The upper and lower skins of a small aircraft's left wing panel are only 0.6 mm thick and meet edge to edge along the leading edge, where they can't be joined reliably by themselves; this part has to join them from inside. The leading edge is straight, swept back 28°, and its radius shrinks from about 8 mm at the inner end to 3 mm at the outer. Measured from the aircraft's centreline, a full-depth rib ends at 329 mm and another begins at 1,410.5 mm; the six ribs between can be relieved within 16 mm of the leading edge. Suction at 30 m/s tries to open the seam with about 1 kPa, and 30 parts are needed a year.

A butt joint between two 0.6 mm edges has almost no area to glue. I put a U-shaped strip behind it, so that each skin laps onto it and the seam becomes two wide bonds. The strip reaches 12 mm back from the leading edge, which is 13.6 mm along the ribs and so inside their 16 mm relief.

It is 0.8 mm thick, a little more than the skins it joins, and sits 0.15 mm inside them to leave room for adhesive. I form it from ASA sheet, assuming ASA skins too, so that the parts move together in heat and take the same glue.

The strip is 1,216 mm long, in one piece. Its ends are square to the swept edge, so the rear corner of the inner end lies closest to the centreline. That corner clears the inner rib by about 0.7 mm, and the outer end stops about 2 mm short of the other rib.

The part in CadQuery (millimetres):

```python
"""Left nose strip. The origin is on the leading edge at the panel's root, 323 mm from the aircraft's centreline: x runs outward along the edge, y up and z forward, square to the edge."""

import math
import cadquery as cq

UPPER = 1
LOWER = -1
SECTIONS = [(0, -9, 909, 148, 16, 52), (18, -3, 908, 147, 16, 51), (36, 16, 906, 144, 15, 48), (52, 36, 903, 140, 14, 44), (69, 55, 898, 135, 13, 38),
            (94, 78, 888, 126, 11, 29), (119, 97, 876, 117, 9, 21), (168, 130, 851, 100, 5, 10), (217, 160, 825, 86, 2, 4), (266, 188, 800, 74, 1, 2),
            (323, 219, 781, 64, 0, 2), (382, 250, 777, 57, 0, 2), (454, 289, 782, 52, 0, 2), (527, 327, 793, 48, 0, 2), (600, 366, 808, 45, 0, 2),
            (700, 419, 833, 42, 0, 2), (790, 467, 858, 40, 0, 2), (878, 514, 885, 38, 0, 2), (1060, 611, 941, 34, 0, 2), (1240, 707, 996, 30, 0, 2),
            (1428, 807, 1054, 26, 0, 2)]
CAMBER, REFLEX = 0.28, 0.6  # self-stable camber line, which dips under the chord behind 60 % and trims the wing at cruising speed
PANEL_X, TIP_X = 323, 1428  # the panel's root, the tip cap's root
SKIN = 0.6
GLUE = 0.15
NOSE_STRIP = dict(thick=0.8, turn=40, deep=12, ends=(14, 1230))  # both skins lap onto it along the leading edge


def smooth_curve(xs, ys):
    """A natural cubic spline through the points, as a function of x."""
    bend, sweep = [0.0] * len(xs), [0.0] * len(xs)
    for i in range(1, len(xs) - 1):
        a, b = xs[i] - xs[i - 1], xs[i + 1] - xs[i]
        pivot = 2 * (a + b) + a * sweep[i - 1]
        sweep[i], bend[i] = -b / pivot, (6 * ((ys[i + 1] - ys[i]) / b - (ys[i] - ys[i - 1]) / a) - a * bend[i - 1]) / pivot
    for i in range(len(xs) - 2, 0, -1):
        bend[i] += sweep[i] * bend[i + 1]

    def at(x):
        i = min(max(sum(knot <= x for knot in xs) - 1, 0), len(xs) - 2)
        step = xs[i + 1] - xs[i]
        t = (x - xs[i]) / step
        return (1 - t) * ys[i] + t * ys[i + 1] + step ** 2 / 6 * (((1 - t) ** 3 - (1 - t)) * bend[i] + (t ** 3 - t) * bend[i + 1])
    return at


SPAN_X, *SPAN_COLUMNS = zip(*[(-x, *rest) for x, *rest in SECTIONS[:0:-1]], *SECTIONS)
lead, trail, depth, hump, tail = (smooth_curve(SPAN_X, column) for column in SPAN_COLUMNS)


def sin(degrees):
    return math.sin(math.radians(degrees))


def cos(degrees):
    return math.cos(math.radians(degrees))


def spread(first, last, steps):
    return [first + (last - first) * k / steps for k in range(steps + 1)]


def aerofoil(front, back, deep, crown, full, turn, face):
    """Station and height on a section: NACA four-digit thickness on a reflexed camber line. turn runs from 0 at the nose to 180 at the tail."""
    u = (1 - cos(turn)) / 2
    half = 5 * deep * (0.2969 * sin(turn / 2) - 0.126 * u - 0.3516 * u ** 2 + 0.2843 * u ** 3 - 0.1036 * u ** 4) + full * u ** 4 * cos(turn / 2)
    camber = CAMBER * (back - front) * (1 - crown / hump(0)) * u * (1 - u) * (REFLEX - u) + crown * sin(180 * u) ** 2
    return front + u * (back - front), camber + face * half


def skin_point(x, turn, face, out=0):
    """Station and height of a point that lies `out` beyond the inside of the skins."""
    def inside(x, turn):
        return aerofoil(lead(x) + SKIN, trail(x) - SKIN, depth(x), hump(x), tail(x), turn, face)
    (station, z), before, after, inboard, outboard = inside(x, turn), inside(x, turn - 0.01), inside(x, turn + 0.01), inside(x - 0.5, turn), inside(x + 0.5, turn)
    run = math.dist(before, after) * face
    aft, up = (before[1] - after[1]) / run, (after[0] - before[0]) / run
    reach = out * math.hypot(1, (outboard[0] - inboard[0]) * aft + (outboard[1] - inboard[1]) * up)
    return station + aft * reach, z + up * reach


def band(outer, inner):
    """Two curves, joined at their ends."""
    return cq.Wire.assembleEdges([
        outer,
        inner,
        cq.Edge.makeLine(outer.startPoint(), inner.startPoint()),
        cq.Edge.makeLine(outer.endPoint(), inner.endPoint()),
    ])


def span_steps(first, last):
    """Sections at even steps that run on past both ends."""
    step = 45
    return [k * step for k in range(math.floor(first / step) - 1, math.ceil(last / step) + 2)]


def nose_curve(x, out):
    """The section's curve round the leading edge, from the lower face to the upper."""
    points = [skin_point(x, abs(turn), UPPER if turn >= 0 else LOWER, out) for turn in spread(-NOSE_STRIP["turn"], NOSE_STRIP["turn"], 16)]
    return cq.Edge.makeSpline([cq.Vector(x, -station, z) for station, z in points], parameters=list(range(len(points))))


def nose_layer(first, last):
    return cq.Solid.makeLoft([band(nose_curve(x, -GLUE), nose_curve(x, -GLUE - NOSE_STRIP["thick"])) for x in span_steps(first, last)])


NOSE_RUN = cq.Vector(TIP_X - PANEL_X, lead(PANEL_X) - lead(TIP_X), 0)
NOSE_LINE = cq.Location(cq.Plane((PANEL_X, -lead(PANEL_X), 0), NOSE_RUN, cq.Vector(0, 0, 1).cross(NOSE_RUN)))  # x along a panel's leading edge, z forward


def make_right_nose_strip():
    start, end = NOSE_STRIP["ends"]
    deep = NOSE_STRIP["deep"]
    room = (
        cq.Workplane("XY", origin=((start + end) / 2, 0, -deep))
        .box(end - start, depth(0), 2 * deep, centered=(True, True, False))
    )
    return cq.Workplane(obj=nose_layer(PANEL_X, TIP_X).moved(NOSE_LINE.inverse)).intersect(room)


result = make_right_nose_strip().mirror("XZ")
```
